- Closes the cable window of a motor's housing and carries the cable gland. Datum: the housing's flat seat and the middle between its screws.
- Seat: 49 × 34 mm, with two blind M4 threads 40 mm apart on the long axis. The M4 × 10 cap screws have heads 7 mm across and 4 high.
- Window: 22 × 18 mm, 3 mm off centre along the short side.
- Gasket: 32 × 33 mm rubber sheet, 1.5 mm thick, with a 26 mm square hole. It wants about 20 % squeeze.
- Gland: M25 × 1.5, thread 7 mm long, hexagon 27 mm across flats, tightened with a spanner.
- IP67, washdown, 110 °C.
- Yearly need: 8,000.

Screws alone would squeeze the gasket unevenly, so metal has to set its thickness. The cover's two ends rest on the housing. Between them runs a channel 33 mm wide and 1.2 mm deep, which presses the 1.5 mm sheet by 0.3 mm, the 20 % asked for.

The shape has a channel, a boss and drafted sides, and 8,000 a year pay for a die, so it is die-cast in A380. Only the holes and the M25 thread are cut.

The plate is 48 × 33 mm, 0.5 mm inside the seat all round, and 5 mm thick. The boss rises to 9 mm, level with the tops of the screw heads, so the gland's hexagon and the spanner stay above them. It leaves 7.8 mm of metal for the 7 mm thread, with about 2 mm of wall round it.

CAD program (OpenSCAD, mm):

```openscad
// Gland cover.

$fn = 96;

CAST_R = 1;  // fillets of the pressure die castings
DRAFT_BOSS = 3;
CLEAR_M4 = 4.5;
PORT_SCREWS = 40;
PORT_COVER_W = 48;
PORT_COVER_H = 33;
PORT_COVER_R = 5;
PORT_COVER_T = 5;
PORT_MARGIN = 0.5;
PORT_BOSS_D = 29;
PORT_BOSS_H = 9;
GASKET_W = 32;
GASKET_FITTED = 1.2;
GLAND_D = 25;
eps = 0.01;

// Drafted plate with rounded corners.
module plate() {
    x = PORT_COVER_W / 2 - PORT_COVER_R;
    y = PORT_COVER_H / 2 - PORT_COVER_R;
    hull()
        for (i = [-1, 1], j = [-1, 1])
            translate([i * x, j * y, 0])
                cylinder(h = PORT_COVER_T, r1 = PORT_COVER_R,
                         r2 = PORT_COVER_R - PORT_COVER_T * tan(DRAFT_BOSS));
}

// Tapered boss with a fillet at its foot.
module boss() {
    flare = 0.3;
    height = PORT_BOSS_H - PORT_COVER_T;
    slope = atan(flare / height);
    fillet_x = PORT_BOSS_D / 2 + flare - CAST_R * tan(slope) + CAST_R / cos(slope);
    fillet_z = PORT_COVER_T + CAST_R;
    steps = 24;
    rotate_extrude()
        polygon(concat(
            [[0, PORT_COVER_T - 1], [fillet_x, PORT_COVER_T - 1]],
            [for (i = [0 : steps])
                let (a = 270 - i * (90 - slope) / steps)
                [fillet_x + CAST_R * cos(a), fillet_z + CAST_R * sin(a)]],
            [[PORT_BOSS_D / 2, PORT_BOSS_H], [0, PORT_BOSS_H]]
        ));
}

// Gasket channel, open at the bottom and at both sides of the cover.
module gasket_channel() {
    channel = GASKET_W / 2 + PORT_MARGIN;
    rotate([90, 0, 0])
        linear_extrude(height = 2 * PORT_COVER_H, center = true)
            offset(r = CAST_R / 2) offset(delta = -CAST_R / 2)
                polygon([
                    [-channel - 0.4, -GASKET_FITTED],
                    [channel + 0.4, -GASKET_FITTED],
                    [channel, GASKET_FITTED],
                    [-channel, GASKET_FITTED]
                ]);
}

// Its two ends seat on the housing; the channel between them sets the gasket's squeeze.
module gland_cover_casting() {
    difference() {
        union() {
            plate();
            boss();
        }
        gasket_channel();
    }
}

difference() {
    gland_cover_casting();
    translate([0, 0, -eps])
        cylinder(h = PORT_BOSS_H + 2 * eps, d = GLAND_D);
    for (x = [-1, 1] * PORT_SCREWS / 2)
        translate([x, 0, -eps])
            cylinder(h = PORT_COVER_T + 2 * eps, d = CLEAR_M4);
}
```
